This is the lid of an outdoor robot's hull, and the payload stands on it. 120 are needed a year.

All positions are from the lid's centre, x lengthwise.
- Hull rim: opening from x = -299 to 298 and y = ±153 mm; outer edges at x = -332 and 329, y = ±183. A foam gasket lies on it, squeezed to the 1.6 mm of a washer at each rim screw.
- M4 threads in the rim at x = -236, -76, 84 and 244 with y = ±165, and at x = ±312 with y = ±80.
- Two payload rails, 563 mm long, centred on y = ±101. M5 screws come down through them at x = -185 and 166, y = ±91 and ±111.
- Payload: 490 N over both rails, with jolts of 3 g.
- Rain and splashes must stay out (IP54). Hands touch the top edge.
- Keep it light; it is lifted off for service.

Each rail puts 245 N on the lid, 64 mm inside the washers that carry it. Taken as a strip between them, 3 mm aluminium sees 245 × 64 / 844 = 19 MPa, or 56 MPa in a 3 g jolt, and sinks about 1.4 mm under the rails at rest. At 2 mm it would sink nearly 5 mm. The thickness also holds the whole countersink for the M4 heads, which is 2.1 mm deep.

It is a flat laser-cut sheet of 5052-H32, 654 × 362 mm with 8 mm corners, so it stays just inside the hull's edges. Eight 6.4 mm holes take pressed-in M5 nuts with closed ends, so the rail screws open no path for water. The twelve rim holes are 4.8 mm, with some play for the spread of the welded rim's threads. The upper edge is broken by 0.4 mm for hands. White powder coat protects it.

CAD program (FreeCAD, mm):

```python
"""Deck. The lid's centre is at x = -26 here, and its underside on z = 0."""

import FreeCAD as App
import Part
from FreeCAD import Vector

SIDES = {"left": -1, "right": 1}
CLINCH_HOLE = {4: 5.4, 5: 6.4}
EDGE_BREAK = 0.4
DECK, DECK_ENDS, DECK_HALF, DECK_CORNER = 3, (-353, 301), 181, 8
DECK_SCREWS = [(-262 + 160 * k, y) for y in (-165, 165) for k in range(4)] + [(x, y) for x in (-338, 286) for y in (-80, 80)]
RAIL_Y = 101
RAIL_SCREWS_X = (-211, 140)
RAIL_CELL = 20
RAIL_SCREWS = [(x, y) for x in RAIL_SCREWS_X for y in (-RAIL_CELL / 2, RAIL_CELL / 2)]


def holes(points, diameter):
    return [Part.makeCylinder(diameter / 2, DECK + 2, Vector(x, y, -1)) for x, y in points]


DECK_LENGTH = DECK_ENDS[1] - DECK_ENDS[0]
DECK_HOLE, DECK_COUNTERSINK = 4.8, 9

deck = Part.makeBox(DECK_LENGTH, 2 * DECK_HALF, DECK, Vector(DECK_ENDS[0], -DECK_HALF, 0))
deck = deck.makeFillet(DECK_CORNER, [e for e in deck.Edges if abs(e.CenterOfMass.z - DECK / 2) < 0.01])
deck = deck.makeChamfer(EDGE_BREAK, [e for e in deck.Edges if e.CenterOfMass.z > DECK - 0.01])
deck = deck.cut(holes([(x, side * RAIL_Y + y) for side in SIDES.values() for x, y in RAIL_SCREWS], CLINCH_HOLE[5]))

# ISO 10642 M4, 90 degree countersinks
deck = deck.cut(holes(DECK_SCREWS, DECK_HOLE))
sink = DECK_COUNTERSINK / 2
deck = deck.cut([Part.makeCone(0, sink, sink, Vector(x, y, DECK - sink)) for x, y in DECK_SCREWS])

result = deck
Part.show(result)
```
